Hydraulic valves leave the factory with traces of test oil inside and eight open work ports on top. Each port needs a closure that keeps dirt out and oil in until the hoses are connected.

- Port: ISO 228 G1/2 internal thread, 20.96 mm x 1.814 mm, with 14.5 mm of full thread below a flat machined face at least 28 mm across. This face is the datum.
- The ports face up, in two rows of four, 38 mm apart both ways. Fingers must reach each closure between its neighbours.
- As shipped, nothing may stand more than 17 mm above the face.
- It is fitted and removed by hand, without tools, and must not shake loose in transport.
- It must not damage the thread or leave chips in the port.
- It never sees working pressure.
- Storage and transport down to -20 °C, in contact with mineral oil.
- 16,000 a year, eight for each valve.

A closure that stays in through transport and comes out by hand can use the port's own thread. This plug is injection moulded in orange HDPE, thread included. HDPE resists mineral oil, stays tough at -20 °C and is far softer than the iron thread. At 16,000 a year the mould is justified.

The shank is 9 mm long, about five pitches, so it cannot reach the end of the 14.5 mm thread. A 25.5 mm brim, 2 mm thick, stops on the port's face and overlaps the thread by 2.3 mm all round.

The grip is 18 mm across and 4.5 mm high, with twelve ribs that stand out 0.6 mm for the fingers. Neighbouring grips are 38 - 19.2 = 18.8 mm apart over the ribs. The plug stands 6.5 mm above the face, well within the 17 mm.

Shank and grip are hollowed from opposite ends, which leaves a 2 mm floor between them and avoids a thick core that would sink as it cools. A bar across the grip stiffens its thin ring. The hollows taper for release. Hold against vibration and oil leaks is to be tested.

CAD program (CadQuery, mm):

```python
"""Work port plug."""

import math

import cadquery as cq

G12 = dict(d=20.955, drill=19, thread=17.25, deep=20)  # the work port: ISO 228 G1/2, 14.5 of full thread
WORK_PLUG = dict(thread=G12["d"], flange=25.5, grip=18)
BRIM_T, GRIP_H, SHANK_L, PLUG_WALL, RIBS = 2, 4.5, 9, 1.5, 12


def turned(outline):
    """Revolves an outline of (diameter, z) about Z."""
    points = [(0, outline[0][1]), *((d / 2, z) for d, z in outline), (0, outline[-1][1])]
    return cq.Workplane("XZ").polyline(points).close().revolve(360, (0, 0, 0), (0, 1, 0))


def make_shipping_plug(thread, flange, grip):
    part = turned(
        [(thread - 2, -SHANK_L), (thread, 1 - SHANK_L), (thread, 0), (flange, 0), (flange - 0.6, BRIM_T)]
    ).cut(turned([(thread - 4, -SHANK_L), (thread - 4.5, 0)]))

    brim = cq.Workplane("XY", origin=(0, 0, BRIM_T))
    part = part.union(brim.circle(grip / 2).extrude(GRIP_H, taper=2))
    part = part.union(
        brim.polarArray(grip / 2 - 0.2, 0, 360, RIBS).rect(1.6, 1.2).extrude(GRIP_H - 0.3, taper=2)
    )

    # two hollows, with a bar between them
    hollows = cq.Sketch().circle(grip / 2 - PLUG_WALL).rect(grip, PLUG_WALL, mode="s")
    for face in hollows.faces().vals():
        top = face.outerWire()
        floor = top.offset2D(-GRIP_H * math.tan(math.radians(2)), "intersection")[0]
        hollow = cq.Solid.makeLoft([top, floor.translate(cq.Vector(0, 0, -GRIP_H))])
        part = part.cut(cq.Workplane(obj=hollow.translate(cq.Vector(0, 0, BRIM_T + GRIP_H))))
    return part


result = make_shipping_plug(**WORK_PLUG)
```
